An equipment cabinet rolls on four swivel casters under a floor of 3 mm steel sheet. This part sits between the sheet and each caster, and gives the caster's screws something to hold in.

- Above: the sheet, to which the part is welded. Its side edge is 50 mm from the caster's centre.
- Below: the caster's plate, 60 × 48 mm and 3 thick, with four 6.6 mm holes at ±22 and ±16 mm from its centre.
- The cabinet weighs up to 180 kg. On an uneven floor two casters may for a moment carry it all, 900 N each, with the wheel 16 mm off centre in any direction.
- Casters are changed from below, without opening the cabinet.
- Workshop floor, painted with the cabinet.
- 800 a year.

The 3 mm sheet would hold only three turns of an M6 thread, and nuts above it would mean emptying the cabinet. A welded plate 8 mm thick solves both. An M6 × 10 screw passes the caster's plate and finds 7 mm of thread, ending 1 mm short of the sheet.

The load is mild. 900 N at 16 mm tilts the caster with 14 N·m, which pulls about 225 N on each of two screws, or 11 MPa.

At 68 × 56 mm the pad stands 4 mm past the caster's plate on every side, and spreads the load over more of the thin sheet. The corners are rounded by 4 mm. S235 welds to the floor without trouble. The laser cuts outline and holes, and only the four threads remain to be tapped.

CAD program (CadQuery, mm):

```python
"""Caster pad."""

import cadquery as cq

CASTER_HOLES = [(u, v) for u in (-22, 22) for v in (-16, 16)]
PAD_T = 8

pad = (
    cq.Workplane("XY")
    .rect(68, 56)
    .extrude(PAD_T)
    .edges("|Z")
    .fillet(4)
    .cut(cq.Workplane("XY").pushPoints(CASTER_HOLES).circle(6 / 2).extrude(PAD_T))
)

result = pad
```
